Chips and coolant must not follow the sliding jaws into a power vise. A small strip on each side of each jaw seals the gap: four per vise, 1,200 a year.
- It stands upright in a groove 2 mm wide in a fixed steel plate
- The groove's floor is 2.1 mm from the jaw's flat side; the plate's face is 0.15 mm from it
- The groove is straight for 11.5 mm, then closes in a 1 mm radius at the top; the jaw's foot closes it below
- The jaw slides 7 mm each way, across the strip
- Grease, coolant, 5 to 60 °C
- No special mould: the whole vise has a small tooling budget

The strip has to press on a moving steel face and survive chips, so I choose TPU for its wear resistance. The section is constant, so it is cut from an extruded profile, which takes a small die but no mould.

The foot is 2 mm wide and 1.2 mm high and fills the groove. Above it the lip narrows from 1 mm to 0.4 mm at the tip, which leaves 0.5 mm or more on each side for it to bend as the jaw reverses.

The full height is 2.6 mm against 2.1 mm of room, so the lip is deflected by 0.5 mm and keeps contact through the small sideways play of the jaw. The length is 11.5 mm with square ends, to match the straight part of the groove. The groove's closed top and the jaw's foot hold the strip, so it needs no glue or screw.

The model, in OpenSCAD:

```openscad
// Side wiper.

$fn = 96;

wiper_w = 2;
wiper_h = 2.6;
wiper_foot = 1.2;
wiper_lip = 1;    // the lip's width at its root
wiper_tip = 0.4;  // and at its tip
side_wiper_l = 11.5;

wiper_section = [
    [wiper_w / 2, 0],
    [wiper_w / 2, wiper_foot],
    [wiper_lip / 2, wiper_foot],
    [wiper_tip / 2, wiper_h],
    [-wiper_tip / 2, wiper_h],
    [-wiper_lip / 2, wiper_foot],
    [-wiper_w / 2, wiper_foot],
    [-wiper_w / 2, 0]
];

module strip(length) {
    linear_extrude(height = length, center = true)
        polygon(wiper_section);
}

strip(side_wiper_l);
```
